Where a rudder's straight root meets a tapering hull, an open gap would cause drag. A fixed filler is wanted, above and below the tail; four a year.

Geometry, from the hull's axis and the rudder shaft's centre line:
- the hull is a cone of 15° half angle, with a radius of 147.1 mm at the shaft, narrowing aft;
- the upright shaft is 20 mm across;
- the rudder's root is 175 mm from the axis and turns ±25°;
- its root section is a NACA 0015, 245 mm long, with its nose 85 mm ahead of the shaft; the upper blade's is 240 mm long and 46 mm thick, with its nose 77 mm ahead;
- at the upper place two 3 mm aerial leads come up 23 mm aft of the shaft.

The filler carries only water forces. The skin, a stiff laminate, moves little with cold and 61 MPa. No screw may enter it here, as nothing lies behind.

The shape is an aerofoil on one side and a cone on the other. Sintered nylon needs no mould, which four a year would never repay.

The outline repeats the lower blade's root section, so the two line up when the rudder is straight; the thicker upper blade stands about 5 mm proud on each side. The top ends at 173 mm, 2 mm below the turning root. The underside is hollowed to the cone.

With screws ruled out, it is glued. Nylon moves more than the skin, and a hard glue line would crack, so most of the underside is relieved by 1.5 mm for a bed of elastic polyurethane. A land from 20 to 60 mm aft of the shaft sets the bed's thickness.

A slot 28 mm wide, reaching 34 mm aft, clears the shaft by 4 mm and passes the aerial leads. Both places get it, so one part serves above and below.

The part in CadQuery (millimetres):

```python
"""Rudder wedge."""

import math
import cadquery as cq

HULL_R = 405
NOSE_L = 800
BODY_END = 1700
SHOULDER_R, CONE = 3400, 15
TRAILING_EDGE = 3
RUDDER_X = 3110
RUDDER_ROOT = 175
BLADE_CHORDS, BLADE_NOSES, BLADE_THICKNESS = (245, 133), (-85, 20), 0.15
WEDGE_GAP = 2
WEDGE_BED, WEDGE_LAND = 1.5, (20, 60)  # the glue under a rudder wedge, and the land that sets its thickness
FIN_LEAD_X = 20
FIN_LEAD_SLOT = 28


def sin(degrees):
    return math.sin(math.radians(degrees))


def tan(degrees):
    return math.tan(math.radians(degrees))


def hull_radius(x):
    """Half an ellipse, a parallel body, an arc and a cone."""
    if x < NOSE_L:
        return HULL_R * math.sqrt(max(1 - ((NOSE_L - x) / NOSE_L) ** 2, 0))
    on_arc = min(max(x - BODY_END, 0), SHOULDER_R * sin(CONE))
    return HULL_R - SHOULDER_R + math.sqrt(SHOULDER_R ** 2 - on_arc ** 2) - max(x - BODY_END - on_arc, 0) * tan(CONE)


def stern(stock_x, play, start=-100, end=200):
    """The hull's solid section between two stations measured from a wedge's stock, a little oversize."""
    stations = [start + (end - start) * k / 8 for k in range(9)]
    crown = [(x, hull_radius(stock_x + x) + play) for x in stations]
    return (
        cq.Workplane("XY")
        .moveTo(start, 0)
        .lineTo(*crown[0])
        .spline(crown[1:], includeCurrent=True)
        .lineTo(end, 0)
        .close()
        .revolve(360, (0, 0, 0), (1, 0, 0))
    )


def foil_points(chord, thickness, edge):
    """One side of a symmetric four-digit NACA section with a blunt trailing edge."""
    shares = [(k / 12) ** 2 for k in range(13)]
    return [(chord * s, 5 * thickness * (0.2969 * s ** 0.5 - 0.126 * s - 0.3516 * s ** 2 + 0.2843 * s ** 3 - 0.1036 * s ** 4) + s * edge / 2)
            for s in shares]


def make_rudder_wedge():
    """Nylon moves on the skin with heat and depth, so it is primed and bedded in elastic marine polyurethane."""
    chord = BLADE_CHORDS[0]
    points = foil_points(chord, chord * BLADE_THICKNESS, TRAILING_EDGE)
    section = points[::-1] + [(x, -y) for x, y in points[1:]]
    blank = (
        cq.Workplane("XY", origin=(BLADE_NOSES[0], 0, RUDDER_ROOT - WEDGE_GAP))
        .moveTo(*section[0])
        .spline(section[1:], includeCurrent=True)
        .close()
        .extrude(-90)
    )
    slot = (
        cq.Workplane("XY")
        .center(FIN_LEAD_X / 2, 0)
        .slot2D(FIN_LEAD_X + FIN_LEAD_SLOT, FIN_LEAD_SLOT)
        .extrude(RUDDER_ROOT)
    )
    return (
        blank
        .cut(stern(RUDDER_X, 0.05))
        .cut(stern(RUDDER_X, WEDGE_BED, end=WEDGE_LAND[0]))
        .cut(stern(RUDDER_X, WEDGE_BED, start=WEDGE_LAND[1]))
        .cut(slot)
    )


result = make_rudder_wedge()
```
